Job: hang the mower's cutting deck from the chassis through two parallel swing arms. 40,000 a year.

Datum: the rear edge of the deck's well, on the underside of the chassis floor, at mid-width. The upright well wall rises from that edge.
- Two pivot axes run across the mower, 13 mm ahead of the edge, 7 and 33 mm above the floor's underside. Pins are 5 mm.
- The arms' eyes occupy 20.6 to 28 mm each side of the middle and swing ±15.5°.
- The floor has two blind holes for 3.9 mm thread-forming screws, 10 mm behind the edge, 22 mm each side. They are driven from below, after the deck has been hung on your part.
- The battery cover begins 17 mm behind the edge; its ears begin 31 mm each side.

When the deck hits a kerb with 97 N, the lower pin pushes back with 284 N and the upper pulls forward with 187 N. Wet grass collects here.

The bracket turns a kerb blow into a pull on two screws, so stiffness decides: PA6-GF30, injection moulded, with side pins forming the pivot holes.

Two upright plates stand 18.5 mm each side of the middle, just inside the arms' eyes. They are 2.8 mm thick at the top and about 3.6 mm at the foot. At the lower pin each takes 142 N on roughly 5 × 3.4 mm, about 8 MPa. A 3.6 mm wall behind joins them against side load and stands 1 mm clear of the well.

The foot is a 3 mm plate, 36 × 58 mm, which laps under the floor and ends 2 mm short of the battery cover. The blow tilts it with 4.2 N m. Across the screw holes that gives 4180 / 73.5 mm³ = 57 MPa, the highest nominal stress in the part. The screws lie only 5 mm from the rear edge, so each pulls with about 420 N. That joint needs a test.

Just behind the wall the blow bends the foot with 4180 / 87 mm³ = 48 MPa, and a sharp corner more than doubles that, to about the 110 MPa at which conditioned PA6-GF30 breaks. So the wall's root is rounded to 0.75 mm, a quarter of the foot's thickness. That holds the factor to about 1.5 and the peak to 48 × 1.5 = 72 MPa, and still fits in the 1 mm gap to the well. The plates' roots get 0.5 mm all round: their front ends are only 0.6 mm from the foot's edge, and the foot's pull runs along their sides, not across them.

The model, in CadQuery:

```python
"""Bracket, drawn where it sits in the mower: origin on the ground under the rear axle, nose toward -x, z up. The brief's datum is at x = -35, y = 0, z = 78."""

import math
import cadquery as cq

WALL = 3
DRAFT = 0.75
ROOT = WALL / 4  # radius at the wall's foot, where the blow bends the part most
EAR_ROOT = 0.5  # radius round the plates, whose front ends are 0.6 from the foot's edge
SIDES = (-1, 1)
CLEAR = 4.5
FLOOR_Z = 78
WELL = (-233, -35, -74, 74, 20)
BRACKET_X = -48
PIVOTS_Z = (85, 111)
PIVOT = 5
EAR_Y = 18.5
EAR_REACH = 7
ARM_HALF = 28
BRACKET_SCREW = (-25, 22)


def lean(length, draft=DRAFT):
    """What a drafted wall gains over that length."""
    return abs(length) * math.tan(math.radians(draft))


def pairs(*places):
    """The places, and their mirror images on the left side."""
    return [(x, side * y) for x, y in places for side in SIDES]


def oblong(x_size, y_size, radius, inset=0):
    """A rounded rectangle, moved inward by inset."""
    return cq.Sketch().rect(x_size - 2 * inset, y_size - 2 * inset).vertices().fillet(radius - inset)


def pad(x0, x1, y0, y1, radius, z0, z1, inset=0, draft=DRAFT):
    """A drafted block that narrows from z0 toward z1."""
    size = (x1 - x0, y1 - y0, radius)
    return (
        cq.Workplane("XY", origin=((x0 + x1) / 2, (y0 + y1) / 2, z0))
        .placeSketch(
            oblong(*size, inset),
            oblong(*size, inset + lean(z1 - z0, draft)).moved(cq.Location(cq.Vector(0, 0, z1 - z0))),
        )
        .loft(ruled=True)
    )


def within(p0, p1):
    """Selects the edges that lie wholly in the box."""
    return cq.selectors.BoxSelector(p0, p1, boundingbox=True)


foot, (screw_x, screw_y), back = FLOOR_Z - WALL, BRACKET_SCREW, WELL[1] - 1
front = BRACKET_X - EAR_REACH
top = PIVOTS_Z[1] + EAR_REACH

bracket = (
    pad(front - 1, screw_x + 5, -screw_y - 7, screw_y + 7, 4, foot, FLOOR_Z)
    .union(pad(back - 3.6, back, -EAR_Y - 5, EAR_Y + 5, 0.8, FLOOR_Z, top, draft=0.6))
    .edges(within((back - 4, -EAR_Y - 5.5, FLOOR_Z - 0.1), (back + 0.5, EAR_Y + 5.5, FLOOR_Z + 0.1)))
    .fillet(ROOT)
)

# The two plates that carry the arms' pins
for side in SIDES:
    y = side * EAR_Y
    bracket = bracket.union(
        pad(front, back - 2, y - 1.4, y + 1.4, 0.5, FLOOR_Z, top, -lean(top - FLOOR_Z, 0.55), 0.55)
    )

roots = []
for side in SIDES:
    y0, y1 = side * EAR_Y - 2, side * EAR_Y + 2
    # round the plate's foot, then up the wall
    roots += bracket.edges(within((front - 1, y0, FLOOR_Z - 0.5), (back, y1, FLOOR_Z + 1))).vals()
    roots += bracket.edges(within((back - 4, y0, FLOOR_Z + 0.5), (back, y1, top + 0.5))).vals()
bracket = bracket.newObject(roots).fillet(EAR_ROOT)

pivot_holes = (
    cq.Workplane("XZ")
    .pushPoints([(BRACKET_X, z) for z in PIVOTS_Z])
    .circle((PIVOT + 0.1) / 2)
    .extrude(ARM_HALF, both=True)
)
screw_holes = (
    cq.Workplane("XY", origin=(0, 0, foot))
    .pushPoints(pairs(BRACKET_SCREW))
    .circle(CLEAR / 2)
    .extrude(WALL)
)

result = bracket.cut(pivot_holes).cut(screw_holes)
```
